- Make the removable rear cover of an oven's lower cabinet. Behind it a vacuum pump and mains electrics give off heat, in two bays parted by a wall at x 95.
- Datum, mm: x from the cabinet's centre, positive to the right seen from the front; z from the floor.
- Seats: flanges at x ±313 to ±335, screw points x ±320, z 120, 440, 760, for ST4.2 tapping screws. The cabinet's underside is at z 77; another cover begins at z 821.
- Vent-gas connector: M20 thread at (-213, 730), clamped by a nut.
- Two hose grommets at (-112, 180) and (-112, 480), made for 60 mm holes in 1.5 mm sheet.
- Cord gland: a hexagon 25 across flats, fixed to the electrics, stands through at (285, 195).
- Earth stud M4, self-clinching, pressed into the cover at (200, 480).
- A 12 mm test finger must not reach the electrics. Outside is wiped with 70% ethanol.
- 300 a year.

A flat sheet is enough here, because the cabinet's flanges hold both long edges. It is DC01, laser cut and powder coated, and 1.5 mm thick because the hose grommets are grooved for that. At 666 x 740 mm it stays 2 mm inside the cabinet's outline and 2 mm below the next cover.

Air should enter low and leave high in both bays. Two rows of 19 upright slots do this, at z 300 and 640. At 25 mm pitch, 13 of each row open into the pump bay and six into the electrics. Each slot is 70 x 5 mm, too narrow for the 12 mm finger, and together they open about 38 x 345 mm² = 131 cm².

The gland belongs to the electrics, so its hole is 34 mm. The hexagon is 29 mm over its corners, which leaves about 2.5 mm all round as the cover comes off. The vent connector is clamped to the sheet itself and gets a close 20.5 mm hole.

The part in CadQuery (millimetres):

```python
"""Lower cover."""

import cadquery as cq

HALF, DEPTH = 335, 669
T = 1.5
BACK = DEPTH - T
FLANGE_SCREW = HALF - 15
CLEAR = 4.8
BASE_Z = 77
WAIST = 820
HOSE_PORT_D, HOSE_PORT_Z = 60, (180, 480)  # for the pump's hoses and cord
CHASSIS_Z = 140
STRIP_Z = 730
PURGE_X = -213
PUMP_X = -112
BONNET_D = 20
BOTH = (-1, 1)

# places on the cover, in x and z
INLET = (PURGE_X, STRIP_Z)
HOSE_PORTS = [(PUMP_X, z) for z in HOSE_PORT_Z]
GLAND = (285, CHASSIS_Z + 55)
BOND_STUD = (200, 480)
SCREWS = [(s * FLANGE_SCREW, z) for s in BOTH for z in (120, 440, 760)]
VENTS = [(25 * i, z) for z in (300, 640) for i in range(-9, 10)]

bottom, top = BASE_Z + 2, WAIST - 1

cover = (
    cq.Workplane("XZ", origin=(0, BACK, 0))
    .moveTo(0, (bottom + top) / 2)
    .rect(2 * (HALF - 2), top - bottom)
    .extrude(-T)
    .pushPoints(VENTS)
    .slot2D(70, 5, 90)
    .cutBlind(-T)
    .pushPoints(SCREWS)
    .hole(CLEAR)
    .pushPoints([BOND_STUD])
    .hole(4)
    .pushPoints([GLAND])
    .hole(34)
    .pushPoints(HOSE_PORTS)
    .hole(HOSE_PORT_D)
    .pushPoints([INLET])
    .hole(BONNET_D + 0.5)
)

result = cover
```
